On a forestry head a measuring arm swings on a fixed pin, 29.84 mm in diameter, between two walls, and this piece keeps the arm from sliding along the pin toward the farther wall. From that wall's inner face it is 135 mm to the flange of the arm's bronze bush, which is 48 mm across and turns with the arm. A stem can push the arm sideways with up to 2 kN, mud and chips get in from below, and 40 pieces are needed a year.

The piece is a distance tube, so I saw it from stock S355 tube and turn nothing. A 42.4 mm tube with a 6 mm wall would have a 30.4 mm bore, nominally 0.56 mm over the pin. That is too little for unturned tube: its wall may be 12.5% over, 6.75 mm, which leaves a 28.9 mm bore, 0.9 mm too small for the pin. So the wall is 5 mm; the bore is then 32.4 mm, and still 30.65 mm with the wall 12.5% over and the outside 0.5 mm under. Its end lies wholly on the 48 mm bush flange, so the bronze wears evenly.

The length is 134 mm in a gap of 135 mm. That 1 mm lets the arm swing freely when the walls have moved a little in welding, and it costs the arm no more than 1 mm of side play here. The end face is 587 mm², so 2 kN gives only 3.4 MPa; the wall follows from the pin and the flange, not from strength.

The part in FreeCAD (millimetres):

```python
"""Long spacer."""

import FreeCAD as App
import Part
from FreeCAD import Vector

KEEL = 110
MEASURE_ARM_X = 28
SPACER_D, SPACER_WALL = 42.4, 5  # stock tube; with its wall 12.5% over it still passes the pin
LONG_SPACER = KEEL + MEASURE_ARM_X - 4
d = SPACER_D
wall = SPACER_WALL
length = LONG_SPACER

piece = Part.makeCylinder(d / 2, length)
if wall:
    piece = piece.cut(Part.makeCylinder(d / 2 - wall, length))

result = piece
Part.show(result)
```
